The lead of a model car's servo leaves through the end wall of the case. It must not chafe on the edge, and a tug on it should not go straight to the soldered joints.

Datum: the wall's outer face, on the centre line of the lead.

- Lead: three round PVC-covered cores of 1.2 mm, side by side. One end is bare until it is soldered, so the part can be threaded on.
- Window in the wall: 5.2 mm wide, 2.5 mm high, centred on the lead, in a wall 1.2 mm thick. A seam crosses the window near its lower edge, so it closes round the part at assembly. Below the seam the wall is 1.3 mm thick.
- Inside, a circuit board begins 2.5 mm behind the wall.
- Outside, the lead may bend sharply to either side.
- Surroundings: dust, some grease, air up to 45 °C, no water.
- 20,000 a year.

Grease inside the case suggests nitrile rubber (NBR), moulded in one piece with a side core for the lead's slot.

The neck is 5.2 mm wide and 2.8 mm high, in a window only 2.5 mm high. Closing the case squeezes the 1.6 mm of rubber above and below the lead by 0.3 mm, about a fifth, and this grips the cores. How hard a tug it holds has to be tested.

A flange of 6.4 x 3.6 x 0.8 mm on each side of the wall stops the grommet from being pulled through either way. The inner one leaves 1.7 mm to the board. The flanges are 1.2 mm apart, so below the seam the wall squeezes them by 0.1 mm, which the rubber takes up.

Outside, a nose carries on for 2.7 mm beyond the flange, so the lead bends over rubber and not at the wall's edge. It tapers slightly and has a rounded end. The slot is 3.6 x 1.2 mm, the size of the three cores side by side.

The part in CadQuery (millimetres):

```python
"""Grommet. Its origin is where the lead leaves the case."""

import cadquery as cq

LEAD_IN = 0.3
LEAN = 2.0
END_WALL = 1.2
LEAD_D = 1.2
NECK_W, NECK_H, FLANGE_W, FLANGE_H, FLANGE_T, NOSE_W, NOSE_H, NOSE_L, GROMMET_R = 5.2, 2.8, 6.4, 3.6, 0.8, 5.8, 3.0, 2.7, 0.8

neck_outline = cq.Sketch().rect(NECK_W, NECK_H).vertices().fillet(LEAD_IN)
flange_outline = cq.Sketch().rect(FLANGE_W, FLANGE_H).vertices().fillet(GROMMET_R)
nose_outline = cq.Sketch().rect(NOSE_W, NOSE_H).vertices().fillet(GROMMET_R)

neck = cq.Workplane("YZ").placeSketch(neck_outline).extrude(END_WALL)
flange = cq.Workplane("YZ").placeSketch(flange_outline).extrude(FLANGE_T)
nose = (
    cq.Workplane(cq.Plane((-FLANGE_T, 0, 0), (0, 1, 0), (-1, 0, 0)))
    .placeSketch(nose_outline)
    .extrude(NOSE_L, taper=LEAN)
    .faces("<X")
    .edges()
    .fillet(LEAD_IN)
)
slot = cq.Workplane("YZ").slot2D(3 * LEAD_D, LEAD_D).extrude(2 * NOSE_L, both=True)

grommet = (
    neck.union(flange.translate((END_WALL, 0, 0)))
    .union(flange.translate((-FLANGE_T, 0, 0)))
    .union(nose)
    .cut(slot)
)

result = grommet
```
